- Closes the open front of a walking robot's chest and gives it the shape of one.
- Datum: lower edge of the chest frame, on the shoulder axis and the middle plane.
- Frame: 92.6 mm wide outside, 71.7 mm high, front edge 21 mm ahead. M2.5 nuts in its sides, 16 mm ahead, 24 and 60 mm up.
- A cross bar inside reaches 23 mm ahead, from 4 to 16 mm up. Under it a nut, 22 mm wide, reaches 22 mm ahead.
- The waist rises to the frame's lower edge when the robot shrinks.
- Room: the head turns 73.7 mm up; the arms' brackets start 58 mm from the middle. The shoulder servos stand out through the frame's sides; they reach 10.5 mm ahead, from 28 to 69 mm up.
- Three servos inside warm the air. The cowl carries only itself.
- Two are wanted a year.

A bevelled chest that slopes in height and depth is hard to bend from sheet, and two a year can't pay for a mould. So it is printed in PA12 with 1.5 mm walls, which thicken to as much as 2.4 mm on the slope above the floor.

The front stands 41 mm ahead at its fullest, 19 mm up, and falls back to 23 mm at the top. That leaves room for the cross bar. The top ends level with the frame, 2 mm under the head. The bottom starts 1 mm up, so the rising waist meets the frame and not the cowl.

The sides are 96 mm apart outside and lap 9 mm over the frame, with 0.2 mm of play each. They end 12 mm ahead, 1.5 mm short of the shoulder servos. Four screws go through these laps. The floor has a notch 25 mm wide, which clears the nut by 2 mm in front.

Three slanted slots and an upright opening on each side let warm air out.

The model, in build123d:

```python
"""Chest cowl."""

from build123d import *

T = 1.2
M25_CLEAR = 2.9
WALL = 1.5                                   # printed covers
SHOULDER_H = 58.5
WEB_Y = -22.2
BAR_FRONT = WEB_Y + T
NUT_SET = 4
TRUNK_Y = -2
CHEST_FRONT = BAR_FRONT
MOUNT_TOP = 12
CHEST_H = SHOULDER_H + MOUNT_TOP + T
COWL_HALF, COWL_FLAT, COWL_BEVEL, COWL_REAR = 48, 37, 7, -12
COWL_ROWS = [(1, -30), (6.5, -37), (19, -41), (66.5, -37), (CHEST_H, -23)]       # height, front
COWL_SCREW_Y = -16
COWL_SCREW_Z = (24, 60)
X = Vector(1, 0, 0)
BOTH = (1, -1)
CUT = Mode.SUBTRACT
DOWN = (Align.CENTER, Align.CENTER, Align.MAX)


def at(point, z_dir, x_dir=None):
    return Location(Plane(origin=point, z_dir=z_dir, x_dir=x_dir))


def block(xs, ys, zs, mode=Mode.ADD):
    """A box between two values on each axis."""
    with Locations((sum(xs) / 2, sum(ys) / 2, sum(zs) / 2)):
        Box(*(abs(b - a) for a, b in (xs, ys, zs)), mode=mode)


def drill(d, depth, face, points):
    """Holes from points on a face that looks along `face`."""
    with Locations(*[at(p, face) for p in points]):
        Cylinder(d / 2, depth, align=DOWN, mode=CUT)


def outline(corners, r=0):
    """A polygon; r rounds all its corners."""
    with BuildSketch() as s:
        Polygon(*corners, align=None)
        if r:
            fillet(s.vertices(), r)
    return s.sketch


def plate(xs, ys, r=0):
    """A rectangle between two values on each axis."""
    (x0, x1), (y0, y1) = sorted(xs), sorted(ys)
    return outline([(x0, y0), (x1, y0), (x1, y1), (x0, y1)], r)


def symmetric(right):
    """The corners of a right half, and then their mirror images."""
    return right + [(-x, y) for x, y in reversed(right)]


def cowl_section(z, front, inset):
    right = [(COWL_FLAT - 0.3 * inset, front + inset), (COWL_HALF - inset, front + COWL_BEVEL + 0.7 * inset), (COWL_HALF - inset, COWL_REAR + inset)]
    return Pos(Z=z) * outline(symmetric(right))


inner = [(2.5, -29.6), (7.5, -36.4), COWL_ROWS[2], (65.2, -37), (CHEST_H - WALL, -23)]
with BuildPart() as cowl:
    loft([cowl_section(z, y, 0) for z, y in COWL_ROWS], ruled=True)
    loft([cowl_section(z, y, WALL) for z, y in inner], ruled=True, mode=CUT)
    block((WALL - COWL_HALF, COWL_HALF - WALL), (CHEST_FRONT - 0.3, 0), (0, CHEST_H), CUT)
    block((-12.5, 12.5), (BAR_FRONT + TRUNK_Y - 1, 0), (0, NUT_SET), CUT)        # for the lead screw's nut
    for s in BOTH:
        with BuildSketch(Plane.XZ.offset(30)):       # louvres
            with Locations(*[Location((s * 35, z), s * 30) for z in (28, 34, 40)]):
                SlotOverall(16.5, 2)
            add(plate((s * 38, s * 45), (48, 63), 0.8))
        extrude(amount=15, mode=CUT)
        drill(M25_CLEAR, WALL, s * X, [(s * COWL_HALF, COWL_SCREW_Y, z) for z in COWL_SCREW_Z])

result = cowl.part
```
